- Half of a split wheel rim for a combat robot. Two identical halves meet at the tyre's mid-plane. Four wheels a robot and two robots a year make sixteen.
- Tyre: foam-filled kart slick with a 5 inch (127 mm) bead seat and 114 mm between the rim's flanges. Its filling stops the beads from being stretched over a flange.
- Hub: 62 mm spigot and a 100 mm flange, with three M8 threads on an 84 mm circle. The screws pass through both halves.
- Load: 775 N a wheel standing, with heavy drops and side blows.
- No tooling budget, and the robot is near its mass limit.

Each half is a round dish, which suits spinning: a simple former is enough, where a press tool would never pay at sixteen a year. Soft-forming 5052 sheet, 3 mm thick, keeps it light and tends to bend under a blow before it cracks.

The flat web lies at the mid-plane, so two halves back to back clamp as one 6 mm disc on the hub. From there the wall runs 57 mm out at 127 mm diameter, which is half the width the tyre needs. It then turns outward into a lip of 146 mm that holds the bead. The bends have a 6 mm inner radius, which lets the sheet flow and leaves no sharp crease.

The 62.4 mm centre hole locates on the hub's spigot. Three 9 mm holes are drilled on the 84 mm circle. The halves enter the tyre from opposite sides, so its beads never have to stretch.

The model, in build123d:

```python
"""Rim half. Spun from sheet; two stand back to back in the tyre."""

import math
from build123d import *

CLEAR = {3: 3.4, 4: 4.5, 5: 5.5, 6: 6.6, 8: 9, 10: 11, 12: 13}  # clearance holes
RIM_D, RIM_T, RIM_HALF_W, RIM_LIP, RIM_R = 127, 3, 57, 146, 6  # 5 inch bead seat
HUB_D = 62
HUB_CIRCLE = 84  # three M8, opened from a kart's 58 to clear the bearings
RIM_HOLE = HUB_D + 0.4
HIGH = (Align.CENTER, Align.CENTER, Align.MAX)


def polar(r, angle, about=(0, 0)):
    return (about[0] + r * math.cos(math.radians(angle)), about[1] + r * math.sin(math.radians(angle)))


def ring(d, count, first=0):
    return [polar(d / 2, first + 360 * k / count) for k in range(count)]


def holes(d, depth, places):
    """Holes down the z axis of each place."""
    with Locations(*places):
        Cylinder(d / 2, depth, align=HIGH, mode=Mode.SUBTRACT)


inside, flare = RIM_D / 2 - RIM_T, RIM_HALF_W + RIM_T
with BuildPart() as rim:
    with BuildSketch(Plane.XZ):
        Polygon((RIM_HOLE / 2, 0), (RIM_D / 2, 0), (RIM_D / 2, RIM_HALF_W), (RIM_LIP / 2, RIM_HALF_W), (RIM_LIP / 2, flare), (inside, flare), (inside, RIM_T),
                (RIM_HOLE / 2, RIM_T), align=None)
        for corner, r in (((RIM_D / 2, 0), RIM_R + RIM_T), ((inside, RIM_T), RIM_R), ((RIM_D / 2, RIM_HALF_W), RIM_R), ((inside, flare), RIM_R + RIM_T)):
            fillet(vertices().sort_by_distance((*corner, 0))[0], r)
    revolve(axis=Axis.Z)
    holes(CLEAR[8], RIM_T, [(x, y, RIM_T) for x, y in ring(HUB_CIRCLE, 3)])

result = rim.part
```
